Between a turning M5 screw and a copper busbar pin, something has to pass on 2.8 kN without dragging on the copper. The screw ends in a flat shoulder 4 mm across, from which a soft pip of 2.4 mm stands out; the pip can be spread to 3.3 mm to hold this piece for good, but must not touch the copper. With the clamp open, 3.1 mm lie between the shoulder and a fixed copper bar 6 mm wide, and the pin, 4 mm wide and 1.5 mm thick, must slide in there. If no pin is fitted, the piece presses on the bar itself. A steel frame with 7.6 mm of inside width surrounds it. It works indoors; 6,000,000 a year are needed.

A loose round washer on the screw's tip stays still while the screw turns, and needs no set position. At 1.2 mm thick it leaves 1.9 mm, so the 1.5 mm pin slides in with 0.4 mm to spare.

The hole is 2.6 mm, for free turning on the 2.4 mm pip. On the copper side it opens to 3.8 mm, so the spread pip has room below the surface. A diameter of 6.4 mm leaves a ring 1.3 mm wide that bears on the pin above and below the countersink, and 0.6 mm of air to the frame on each side.

The hard spot is under the screw: only the ring from 2.6 to 4 mm carries load, 7.3 mm², so the pressure is 2800/7.3 = about 385 MPa. Soft DC01 would be dented there and bind, so it is case hardened after piercing, countersinking and blanking, then zinc plated.

The part in CadQuery (millimetres):

```python
"""Pressure plate. Swivels on the screw's tip, so that nothing turns on the comb pin or the bar."""

import cadquery as cq

PAD_D = 6.4
PAD_T = 1.2
PAD_HOLE = 2.6
PAD_SINK = 3.8

r, hole, sink = PAD_D / 2, PAD_HOLE / 2, PAD_SINK / 2

result = (
    cq.Workplane("XZ")
    .polyline([(hole, 0), (r, 0), (r, -PAD_T), (sink, -PAD_T), (hole, sink - hole - PAD_T)])
    .close()
    .revolve(360, (0, 0, 0), (0, 1, 0))
)
```
